- Holds up one side of a robot's top deck from the shelf below it.
- Datum: the bracket's own screw line, y rearward, z from the floor.
- Shelf: flat, top at z 753. Two M4 screws come up from below, at y −55 and y 35.
- Deck: its underside rises 5 degrees to the rear and passes z 988 at y 0. Two M4 screws come down square to it, at −55 and 35 along the slope, counted from y 2.4; they pass the underside at y −52.4 and 37.2.
- Neither nut can be reached once the deck is on.
- Load: a hand leaning on the deck, 200 N. There are two brackets, but a hand right above one puts all 200 N here.
- Dry indoor space; every kilogram counts.
- 300 a year, used on the left and the right.

A channel laser cut and bent from 2 mm aluminium does this in one piece. The lower flange is level and the upper one follows the 5 degree slope, so the web is a tapered plate, about 10 mm taller at the rear. The deck then lies flat on its flange, and its screws pull square.

Both flanges carry pressed-in M4 clinch nuts in 5.4 mm holes, because nobody can hold a nut there later.

The web stands 14 mm beside the screw line, which leaves room for the nuts. A 200 N load bends it with 2,800 N·mm. Over its 118 mm length that is 6 × 2,800 / (118 × 2²) = 36 MPa, far below what this alloy bears. The length runs 14 mm past the screws at each end. Both brackets face the same way, so one part number fits left and right.

CAD program (OpenSCAD, mm):

```openscad
// Deck bracket. Its origin is on the centre line of its screws; y and z are the robot's.

$fn = 96;

WALL = 3;  // the plastic cover between deck panel and bracket
TOP_Z = 1015;
TOP_SLOPE = 5;
WELL_DEPTH = 24;
DECK_SCREW_Y = [-55, 35];
THIN = 2;
UPPER_Z = 753;
CLINCH_HOLE = 5.4;

y0 = DECK_SCREW_Y[0] - 14;
y1 = DECK_SCREW_Y[1] + 14;
web = -14;  // the middle of the upright sheet
tip = 10;
leg = 20;   // height of the bent-up edge of a flange
eps = 0.01;

// The section of a bent strip; the inside radius is one thickness.
module folded(t) {
    centre = [web + 1.5 * t, 2 * t];
    step = 360 / $fn;
    polygon([
        [tip, 0],
        [tip, t],
        for (a = [270 : -step : 180]) centre + t * [cos(a), sin(a)],
        [web + t / 2, leg],
        [web - t / 2, leg],
        for (a = [180 : step : 270]) centre + 2 * t * [cos(a), sin(a)]
    ]);
}

// A flange with its outer face on z = 0 and its edge bent up.
module flange() {
    difference() {
        translate([0, y1, 0])
            rotate([90, 0, 0])
                linear_extrude(y1 - y0)
                    folded(THIN);
        for (y = DECK_SCREW_Y)
            translate([0, y, -eps])
                cylinder(d = CLINCH_HOLE, h = THIN + 2 * eps);
    }
}

// The robot's [y, z] of a point in the frame of the sloping roof.
function roof(y, z) =
    let (h = z - WELL_DEPTH - WALL)
    [y * cos(TOP_SLOPE) - h * sin(TOP_SLOPE),
     TOP_Z + y * sin(TOP_SLOPE) + h * cos(TOP_SLOPE)];

// The upright sheet between the bent edges, reaching into both by eps.
module upright() {
    translate([web - THIN / 2, 0, 0])
        rotate([90, 0, 90])
            linear_extrude(THIN)
                polygon([
                    [y0, UPPER_Z + leg],
                    [y0 + eps, UPPER_Z + leg - eps],
                    [y1 - eps, UPPER_Z + leg - eps],
                    [y1, UPPER_Z + leg],
                    roof(y1, -leg),
                    roof(y1 - eps, -leg + eps),
                    roof(y0 + eps, -leg + eps),
                    roof(y0, -leg)
                ]);
}

union() {
    translate([0, 0, UPPER_Z])
        flange();
    translate([0, 0, TOP_Z])
        rotate([TOP_SLOPE, 0, 0])
            translate([0, 0, -WELL_DEPTH - WALL])
                mirror([0, 0, 1])
                    flange();
    upright();
}
```
